High on the robot's flank, a panel closes the body beside the water tanks and shelters a camera that watches the floor alongside. Datum: floor on the centre line; x outward, y rearward, z up.

- Two M5 screws from outside into a steel flange at x 232, y 73, z 700 and 856
- Camera: 72 long, 21 high, 11 thick, on its own bracket. The middle of its face is at x 275, y 60, z 781, looking outward and 39° down
- Neighbours: front shell at y −20, rear cover at y 245, side cover below along a seam from z 570 at the front to z 655 at the rear
- A collar above, whose lower edge is at z 876 at y 0 and falls 22° to the front
- Surface flush with them: x 281 at z 560, 267 at z 720, 247 at z 873
- Nothing beyond x 296, the body's width lower down
- Painted to match the shell
- 3,000 a year

The camera's face stands outside the flush surface, so the panel needs a pod. Moulded in ABS, pod and panel are one piece, which then takes paint like the shell.

The pod is a wedge that reaches x 291, inside the body's width. Its lower face leans at the camera's 39°, and its 3 mm wall passes about 1 mm in front of the lens face. The camera looks through a 62 × 13 mm opening. That opening is cut straight along x, the direction in which the mould parts, although the face is tilted. The pod's ends taper for the same reason.

Elsewhere the wall is 3.6 mm. Two tapered wells carry the screw heads in to the flange, with 3 mm under each head and 6.6 mm holes for the moulding's scatter. The top edge stays 3 mm below the collar; the other seams are 0.6 mm.

CAD program (FreeCAD, mm):

```python
"""Right shoulder."""

import math
import FreeCAD as App
import Part
from FreeCAD import Vector

UP = Vector(0, 0, 1)
RIGHT = Vector(1, 0, 0)
FAR = 600
CLEARANCE = {3: 3.4, 4: 4.5, 5: 5.5, 6: 6.6, 8: 9}
WIDEST_Y = 20
HEAD_TILT = 22
HULL = [(100, 0, 296, -382, 335, 2.9, 4.5), (250, 1, 293, -376, 335, 2.85, 4.5), (400, 4, 288, -368, 333, 2.75, 4.4), (560, 10, 281, -354, 326, 2.6, 4.2),
        (720, 16, 267, -333, 313, 2.35, 3.7), (873, HEAD_TILT, 247, -300, 295, 2.15, 3), (950, 25, 235, -280, 284, 2.1, 2.7)]
HEAD = App.Placement(Vector(0, 0, 881.6), App.Rotation(RIGHT, HEAD_TILT))
SHELL_TOP = -8.5  # in HEAD
SHELL_WALL = 3.6
WALL = 3
COVE_R = 1.5
GAP = 0.6
SLOT_HIGH = 171
FRONT_SEAM_Y, REAR_SEAM_Y = -20, 245
SIDE_SEAM = [(-297, SLOT_HIGH), (-262, 290, 700), (-195, 420, 500), (-110, 520, 300), (FRONT_SEAM_Y, 570), (110, 628, 500), (REAR_SEAM_Y, 655)]  # (y, z)
POD = [(236, 872), (292, 796, 5), (245, 738), (200, 738), (200, 872)]  # (x, z)
POD_Y, POD_HALF = 60, 52
POD_FACE = Vector(278, POD_Y, 778.7)
DIVIDER_Y = 55
DIVIDER_HALF = 232


def oblong(u, v, width, height, radius=0):
    return [(u + a * width / 2, v + b * height / 2, radius) for a, b in ((-1, -1), (1, -1), (1, 1), (-1, 1))]


def across(axis, at, p):
    """A profile's point on the plane square to "x" or "y" at that coordinate."""
    return Vector(at, p.x, p.y) if axis == "x" else Vector(p.x, at, p.y)


def outline(axis, at, corners, inset=0):
    """A closed wire of lines and arcs through the corners, moved in by inset."""
    points = [Vector(c[0], c[1], 0) for c in corners]
    hand = math.copysign(1, sum(a.cross(b).z for a, b in zip(points, points[1:] + points[:1])))
    turns = []
    for k, corner in enumerate(corners):
        u = (points[k] - points[k - 1]).normalize()
        v = (points[(k + 1) % len(points)] - points[k]).normalize()
        angle = math.atan2(u.cross(v).z, u.dot(v))
        if abs(angle) > 1e-6:
            tip = points[k] + UP.cross(u + v) * (hand * inset / (1 + u.dot(v)))
            radius = max(corner[2] - inset * hand * math.copysign(1, angle), 0.5) if corner[2:] and corner[2] else 0
            reach = radius * math.tan(abs(angle) / 2)
            middle = tip + (v - u).normalize() * (radius * (1 / math.cos(angle / 2) - 1))
            turns.append([across(axis, at, p) for p in (tip - u * reach, middle, tip + v * reach)])
    edges = []
    for (start, middle, end), following in zip(turns, turns[1:] + turns[:1]):
        if (end - start).Length > 1e-6:
            edges.append(Part.Arc(start, middle, end).toShape())
        if (following[0] - end).Length > 1e-6:
            edges.append(Part.LineSegment(end, following[0]).toShape())
    return Part.Wire(edges)


def prism(axis, corners, start, end, inset=0):
    way = across(axis, end - start, Vector(0, 0, 0))
    return Part.Face(outline(axis, start, corners, inset)).extrude(way)


def drafted(axis, corners, *levels):
    """An outline carried through levels (coordinate, inset)."""
    return Part.makeLoft([outline(axis, at, corners, inset) for at, inset in levels], True, True)


def peg(seat, d, start, end, draft=0):
    """A round body along x from a seat, d across at start, widening toward end by the draft."""
    grown = d / 2 + abs(end - start) * math.tan(math.radians(draft))
    base, way = seat + RIGHT * start, RIGHT * (end - start)
    if draft:
        return Part.makeCone(d / 2, grown, abs(end - start), base, way)
    return Part.makeCylinder(d / 2, abs(end - start), base, way)


def oval(half, front, rear, mid, n_front, n_rear, inset=0):
    """Points round a full oval, from the rear on, moved in by inset."""
    points = []
    for k in range(48):
        t = math.radians(90 + 7.5 * k)
        c, s = math.cos(t), math.sin(t)
        n, reach = (n_rear, rear - mid) if s > 0 else (n_front, mid - front)
        r = (abs(c) ** n + abs(s) ** n) ** (-1 / n)
        normal = Vector(math.copysign(abs(c) ** (n - 1), c) / half, math.copysign(abs(s) ** (n - 1), s) / reach, 0).normalize()
        points.append(Vector(half * r * c, mid + reach * r * s, 0) - normal * inset)
    return points


def tilted_ring(points, z, tilt):
    slope = math.tan(math.radians(tilt))
    curve = Part.BSplineCurve()
    curve.interpolate(Points=[Vector(p.x, p.y, z + p.y * slope) for p in points], PeriodicFlag=True,
                      Parameters=[float(k) for k in range(len(points) + 1)])
    return Part.Wire([curve.toShape()])


WELL_D = 12
WELL_WALL = 2.5
WELL_FLOOR = 3
SHOULDER_SEATS = [Vector(DIVIDER_HALF + WELL_FLOOR, DIVIDER_Y + 18, z) for z in (700, 856)]


def hull(inset=0):
    """The body's skin, or a surface that far inside it."""
    rings = [tilted_ring(oval(half, front, rear, WIDEST_Y, n, m, inset), z, tilt) for z, tilt, half, front, rear, n, m in HULL]
    return Part.makeLoft(rings, True, False, False, 8)


def wells(seats, reach=70):
    """Screw wells as the cavity forms them; their holes are a size wide, for the moulding's scatter."""
    return [peg(place, WELL_D, 0, reach, 1.5) for place in seats] + [peg(place, CLEARANCE[6], 1, -WELL_FLOOR - 1) for place in seats]


def well_backs(seats, reach=70):
    return [peg(place, WELL_D + 2 * WELL_WALL, -WELL_FLOOR, reach, 1.5) for place in seats]


def behind_side_seam(gap):
    """All that lies behind and below the seam which climbs the side."""
    return prism("x", [(-300, 0), *SIDE_SEAM, (FAR, 655), (FAR, 0)], -FAR, FAR, gap)


def pod(wall):
    wedge = prism("y", POD, -FAR, FAR, wall)
    return wedge.common(drafted("x", oblong(POD_Y, 800, 2 * POD_HALF, 200), (230, wall - 8), (300, wall + 4)))


def shoulder_forms():
    seats = SHOULDER_SEATS
    above_head = Part.makeBox(4 * FAR, 4 * FAR, 2 * FAR, Vector(-2 * FAR, -2 * FAR, SHELL_TOP)).transformed(HEAD.toMatrix())
    between_seams = Part.makeBox(FAR, REAR_SEAM_Y - FRONT_SEAM_Y - GAP, 2 * FAR, Vector(0, FRONT_SEAM_Y + GAP / 2, 0))
    outer = hull().fuse(pod(0)).common(between_seams)
    outer = outer.cut([above_head, behind_side_seam(-GAP / 2)])
    outer = outer.cut(wells(seats))
    outer = outer.cut(prism("x", oblong(POD_Y, POD_FACE.z + 2, 62, 13, 3), 262, 300))  # the side camera looks down through this
    pod_room = pod(WALL)
    pod_room = pod_room.makeFillet(COVE_R, pod_room.Edges)
    room = hull(SHELL_WALL).fuse(pod_room).cut(well_backs(seats))
    return outer, room


outer, room = shoulder_forms()

result = outer.cut(room).removeSplitter()
Part.show(result)
```
